A screw pushes a bearing housing along a frame to tension a conveyor belt. This plate closes the frame's end and takes the screw's whole reaction.

Dimensions start from the mounting face and the frame's centre line.

- Frame sides: two 50 x 50 x 6 angles. Their standing legs reach 50 mm out from the mounting face and are 133 mm apart inside; their flat legs lie on the mounting face and end 116.5 mm from the centre line.
- Screw: Tr26 x 5, on the centre line, 30 mm out. It must be in thread here.
- A nut behind the plate, on the outside, continues the same thread.
- A lock nut, 36 mm across flats, tightens on the inside.
- Load: 5 kN along the screw, pushing outwards.
- Room: 60 mm out from the mounting face.
- Outdoors; 3,000 a year.

The plate works as a beam across the 133 mm gap, loaded in the middle. Its weakest section is beside the hole, with 50 − 26 = 24 mm of width. At 12 mm thick, 5 kN gives 144 N/mm² if the ends are built in and 289 if they can turn. S355 covers both cases, S235 only the first.

The outline follows the angles, so that it covers the whole end of each: 233 mm long and 8 mm deep at the tips, sloping up to the full 50 mm behind the standing legs. A laser cuts this shape from sheet without tooling.

The hole's final size is the thread's 26 mm. It is cut smaller and tapped through the outer nut once both are welded. Cut separately, the two threads would be out of step, and the screw would jam or load only one of them.

The model, in CadQuery:

```python
"""End plate. The hole is tapped through the fixed nut after welding, so that plate and nut have one thread"""

import cadquery as cq

FRAME_H = 233
LEG = 50
LEG_T = 6
END_T, END_TOE = 12, 8
AXIS_Y = 30
GAP = FRAME_H - 2 * LEG
THREAD_D = 26
END_OUTLINE = [(-FRAME_H / 2, 0), (FRAME_H / 2, 0), (FRAME_H / 2, END_TOE), (GAP / 2 + LEG_T, LEG),
               (-GAP / 2 - LEG_T, LEG), (-FRAME_H / 2, END_TOE)]

plate = (
    cq.Workplane("XY")
    .polyline(END_OUTLINE)
    .close()
    .moveTo(0, AXIS_Y)
    .circle(THREAD_D / 2)
    .extrude(END_T)
)

result = plate
```
